The part grips a blood card from one side; a second one faces it. Cards are 84.67 x 53.2 x 0.6 mm and stand on edge in a rack, 8 mm apart. The rack's combs leave 78.5 between them.

Measure from the card's middle and its top edge. Four spots lie in a row 34.2 below that edge, the outermost 20.25 off the middle, and nothing may touch them. The part hangs from a bar 76 wide and 13 high, whose lower edge is 15.8 above the card. The bar brings four M2.5 screws at x ±33.5, 3 above and below its middle. A gripper finger 10 wide passes at the centre, level with the bar.

It closes with 20 N and opens by 2 mm, then goes down between the cards. 80 a year, wiped with alcohol.

Between neighbouring cards 7.4 is free. A fork 4 thick that opens by 2 leaves 1.4 to the next card, so 4 is close to the most that fits.

It is milled from 6061 plate. Two prongs, 7 wide, run down the card's sides and end 3 above its lower edge. Between them 62 is open, which clears the outermost spots. At a width of 76 the fork keeps 1.25 to each comb. A web 12 high grips the card's top; it is 1.5 thinner than the prongs. Above it, a window 34 wide lets the finger through.

With 10 N at its tip, a prong 38 long sees 10 x 38 / 18.7 = 20 N/mm² and bends by 0.07 from the web down. But the fork is held only at the bar, 66 above the tips. Just under the bar each side is 21 wide, 7 of it 4 thick and 14 of it 2.5, and sees 10 x 66 / 26.6 = 25 N/mm², still far below the plate's yield. In all, a tip gives by about 0.24.

The tips are bevelled at 30 degrees on both faces, 0.8 deep toward the card and 2 toward its neighbour, so they part the cards as they enter. The M2.5 threads go right through. It is anodised red.

The model, in FreeCAD:

```python
"""Jaw fork. The origin lies 179.8 above the middle of the card's top edge; x runs along the card, y away from its face, z up."""

import math
import FreeCAD as App
import Part
from FreeCAD import Vector

Y = Vector(0, 1, 0)
BOTH = (-1, 1)


def square(a, b):
    return [(i * a, j * b) for i in BOTH for j in BOTH]


CARD_T = 0.6
JAW_W = 76
JAW_TOP = -151
JAW_TIP = -230
FORK_T, PRONG_W, WEB_Z, WINDOW_W = 4, 7, (-192, -180), 34
WEB_RECESS, PRONG_BEVELS, PRONG_ANGLE = 1.5, (0.8, 2), 30  # the prongs' tips are bevelled toward the card and toward its neighbour
FORK_Y = CARD_T / 2
FORK_FACE = FORK_Y + FORK_T
JAW_BAR_H = 13
JAW_BAR_T = 5
JAW_BAR_Z = JAW_TOP - JAW_BAR_H / 2
SCREW_D, SCREW_LENGTH = 2.5, 8
FORK_SCREWS = [Vector(x, FORK_FACE + JAW_BAR_T, JAW_BAR_Z + z) for x, z in square(33.5, 3)]


def prism(points, way):
    return Part.Face(Part.makePolygon(points + points[:1])).extrude(way)


def rounded_block(width, height, radius, y0, y1, z0):
    """A block centred on x that stands on z0, its edges along y rounded."""
    block = Part.makeBox(width, y1 - y0, height, Vector(-width / 2, y0, z0))
    return block.makeFillet(radius, [e for e in block.Edges if e.BoundBox.YLength > 0.5])


def tapped_holes(d, length, points, through):
    """Threads for these screws, on through by so much past their tips."""
    return [Part.makeCylinder(d / 2, length + through, p, -Y) for p in points]


def make_jaw_fork():
    half, inside = JAW_W / 2, JAW_W / 2 - PRONG_W
    side = [(half, JAW_TOP), (half, JAW_TIP + 8), (half - 2.5, JAW_TIP), (inside, JAW_TIP), (inside, JAW_TIP + 10)]
    outline = side + [(-x, z) for x, z in reversed(side)]
    fork = prism([Vector(x, FORK_Y, z) for x, z in outline], Y * FORK_T)

    cuts = [
        # leaves the spots free
        rounded_block(2 * inside, JAW_W, 2.5, FORK_Y - 1, FORK_FACE + 1, WEB_Z[0] - JAW_W),
        rounded_block(WINDOW_W, JAW_W, 3, FORK_Y - 1, FORK_FACE + 1, WEB_Z[1]),
        # the web lies back from the prongs
        rounded_block(2 * inside, JAW_W, 2.5, FORK_FACE - WEB_RECESS, FORK_FACE + 1, JAW_TOP - JAW_BAR_H - JAW_W),
    ]
    for face, deep in ((FORK_Y, PRONG_BEVELS[0]), (FORK_FACE, -PRONG_BEVELS[1])):
        rise = abs(deep) / math.tan(math.radians(PRONG_ANGLE))
        cuts.append(prism([Vector(-half, face, JAW_TIP), Vector(-half, face + deep, JAW_TIP), Vector(-half, face, JAW_TIP + rise)],
                          Vector(JAW_W, 0, 0)))
    cuts += tapped_holes(SCREW_D, SCREW_LENGTH, FORK_SCREWS, through=2)

    for tool in cuts:
        fork = fork.cut(tool)
    return fork.removeSplitter()


result = make_jaw_fork()
Part.show(result)
```
